- Carries a grinding spindle at 7000 rpm on air, radially and in one axial direction. Two face opposite ways in each spindle; 100 a year.
- Datum: running face of the shaft's thrust collar (z 0) and the shaft's axis.
- Shaft: hardened, journal 69.96 mm, collar 140 mm.
- Housing: bore 100 mm, opening to 144 mm from z 12 toward the collar. The partner begins at z 74.
- Air: 5 bar, dry, from one radial hole in the housing at z 38. Orifice inserts of 3 × 4 mm with a 0.2 mm bore can be bought.
- Load: up to 300 N axially and, as that force acts off the axis, about 450 N radially.
- Spent air must get away from both the journal and the thrust face.
- If the air fails, the shaft may touch while it runs down.

One flanged bush gives both bearing faces, so journal and thrust face can be ground square in one holding. CuSn12 bronze is kinder to the hardened shaft than steel if they touch. It is turned from cast tube.

The 70 mm bore leaves a 20 µm film round the journal. The 140 mm flange offers about 10,700 mm² of thrust face, so 300 N needs a mean of only 0.03 MPa. On the 57 mm long bore, 450 N is a mean of 0.11 MPa. A groove 40 mm wide outside the body spreads the air to two rows of eight journal jets and twelve thrust jets.

Where bore and thrust face meet, a 74 mm relief is vented through the flange by four 4 mm holes. Without it the two films would run into each other and neither would have a free end there.

The outside is 0.03 mm smaller than the housing. The bush is bonded in on a mandrel, so no press fit squeezes the ground bore.

The model, in CadQuery:

```python
"""Air bush. z = 0 is the face of the thrust disc that floats on it. The groove feeds two rows of journal jets and a ring of thrust jets.
The relief where journal and thrust face meet is vented through the flange, so that both films end in free air."""

import cadquery as cq

JET_D = 3
JET_L = 4
DISC_D = 140
AIR_D = 70
FILM = 0.02
BUSH_D, BUSH_FLANGE, BUSH_L, PLENUM, PLENUM_D, JET_WAY_D = 100, 12, 66, (18, 58), 92, 2
BOND_PLAY = 0.03
BUSH_RELIEF = (74, 9)
BUSH_VENT_D = 4
BUSH_VENTS = 4
THRUST_JETS = 12
JOURNAL_JETS = 8
EDGE = 0.5

disc_r = DISC_D / 2
land_r = (BUSH_D - BOND_PLAY) / 2
plenum_r = PLENUM_D / 2
bore_r = AIR_D / 2
relief_r, relief_z = BUSH_RELIEF[0] / 2, BUSH_RELIEF[1]

# Half section as (radius, z), with the chamfers of the proud edges
bush = (
    cq.Workplane("XZ")
    .polyline([
        (relief_r + EDGE, FILM),
        (disc_r - EDGE, FILM),
        (disc_r, FILM + EDGE),
        (disc_r, BUSH_FLANGE - EDGE),
        (disc_r - EDGE, BUSH_FLANGE),
        (land_r, BUSH_FLANGE),
        (land_r, PLENUM[0] - EDGE),
        (land_r - EDGE, PLENUM[0]),
        (plenum_r, PLENUM[0]),
        (plenum_r, PLENUM[1]),
        (land_r - EDGE, PLENUM[1]),
        (land_r, PLENUM[1] + EDGE),
        (land_r, BUSH_L - EDGE),
        (land_r - EDGE, BUSH_L),
        (bore_r + EDGE, BUSH_L),
        (bore_r, BUSH_L - EDGE),
        (bore_r, relief_z + EDGE),
        (bore_r + EDGE, relief_z),
        (relief_r, relief_z),
        (relief_r, FILM + EDGE),
    ])
    .close()
    .revolve(360, (0, 0, 0), (0, 1, 0))
)

# Vents from the relief out through the flange
vent = (
    cq.Workplane("YZ", origin=(bore_r, 0, BUSH_FLANGE / 2))
    .circle(BUSH_VENT_D / 2)
    .extrude((DISC_D - AIR_D) / 2)
)
for k in range(BUSH_VENTS):
    bush = bush.cut(vent.rotate((0, 0, 0), (0, 0, 1), k * 360 / BUSH_VENTS))

# Thrust jets: a seat from below, a narrower way up to the groove
thrust = cq.Workplane("XY", origin=(0, 0, JET_L + 0.1)).polarArray(
    (BUSH_D + PLENUM_D) / 4, 15, 360, THRUST_JETS
)
bush = bush.cut(thrust.circle(JET_D / 2).extrude(-(JET_L + 1)))
bush = bush.cut(thrust.circle(JET_WAY_D / 2).extrude(PLENUM[0] - JET_L))

# Journal jets: a seat from the groove, a narrower way into the bore
rows = [(0, PLENUM[0] + 6), (0, PLENUM[1] - 6)]
seats = (
    cq.Workplane("YZ", origin=(bore_r + 1, 0, 0))
    .pushPoints(rows)
    .circle(JET_D / 2)
    .extrude(BUSH_D / 4)
)
ways = (
    cq.Workplane("YZ", origin=(bore_r - 1, 0, 0))
    .pushPoints(rows)
    .circle(JET_WAY_D / 2)
    .extrude(4)
)
for k in range(JOURNAL_JETS):
    angle = k * 360 / JOURNAL_JETS
    bush = bush.cut(seats.rotate((0, 0, 0), (0, 0, 1), angle))
    bush = bush.cut(ways.rotate((0, 0, 0), (0, 0, 1), angle))

result = bush
```
